- Holds a 600 kg traction battery down in a vehicle; two are used on each battery.
- The battery's steel case is 520 wide. Its top is open, and only a rim 6 mm wide on each side can be pressed. Cell valves end 5 mm below the rim.
- An upright M10 rod stands on each side, 281 from the battery's middle. Its nut is tightened to 20 N m, which pulls about 10 kN.
- Along the battery, the nearest terminal post (Ø22) is 65 from the line of the rods. The other post stands 60 beyond it. Both rise 15 above the rim, with 48 V between them.
- It comes off whenever the battery is changed.
- Damp, slightly acid air.
- 20 a year.

The nuts pull 24 mm outside the middle of each rim, so the clamp is a beam with the same bending moment all the way across: 10 kN × 24 = 240 N m.

- Flat bar of S235, 40 × 20, laid flat, has a section modulus of 2667 mm³ and bears it at 90 MPa. At 15 high it would be 160 MPa.
- A straight bar is enough, because the valves end below the rim. It bows upward in the middle, away from them.
- The width of 40 leaves 34 mm to the terminal post.
- That gap holds only while the clamp is bolted down. It is bare metal, and as it is lifted on or off it can bridge the 38 mm between the two posts and short the battery, which burns and throws sparks. So the battery's designer is asked for two push-on caps of soft PVC, 22 in bore, 2 thick and 32 deep, which cover the posts right down to the cells. The model doesn't have these caps yet. To change the battery, the vehicle is switched off and the battery's plug is pulled first, so that no lead is parted under current and sparks beside the cell valves. Then the leads and the terminal fuse come off, and each post is capped at once, before a clamp is loosened. The new battery comes with its caps on, and keeps them until all four nuts are tight.
- It is 592 long, which leaves 15 mm beyond each rod's middle.
- Two Ø11 holes, 562 apart, drop over the rods.
- Sawing and drilling are all it needs, and zinc plating slows rust, though the acid uses it up in time.

The part in CadQuery (millimetres):

```python
"""Battery clamp. It is bare metal: both battery posts are capped before it is lifted on or off."""

import cadquery as cq

BATTERY = (520, 820, 590)
BATTERY_TRAY_T = 3
BATTERY_PLAY = 3
CLAMP = (40, 20)
CLAMP_PAD = (30, BATTERY[1], 50)
CLAMP_ROD_X = (BATTERY[0] + CLAMP_PAD[0]) / 2 + BATTERY_PLAY + BATTERY_TRAY_T
CLEAR = {3: 3.4, 4: 4.5, 5: 5.5, 6: 6.6, 8: 9, 10: 11, 12: 13.5}

CLAMP_L = 2 * CLAMP_ROD_X + CLAMP_PAD[0]

bar = (
    cq.Workplane("XY")
    .box(CLAMP_L, *CLAMP, centered=(True, True, False))
    .faces(">Z")
    .workplane(origin=(0, 0, CLAMP[1]))
    .pushPoints([(s * CLAMP_ROD_X, 0) for s in (-1, 1)])
    .hole(CLEAR[10])
)

result = bar
```
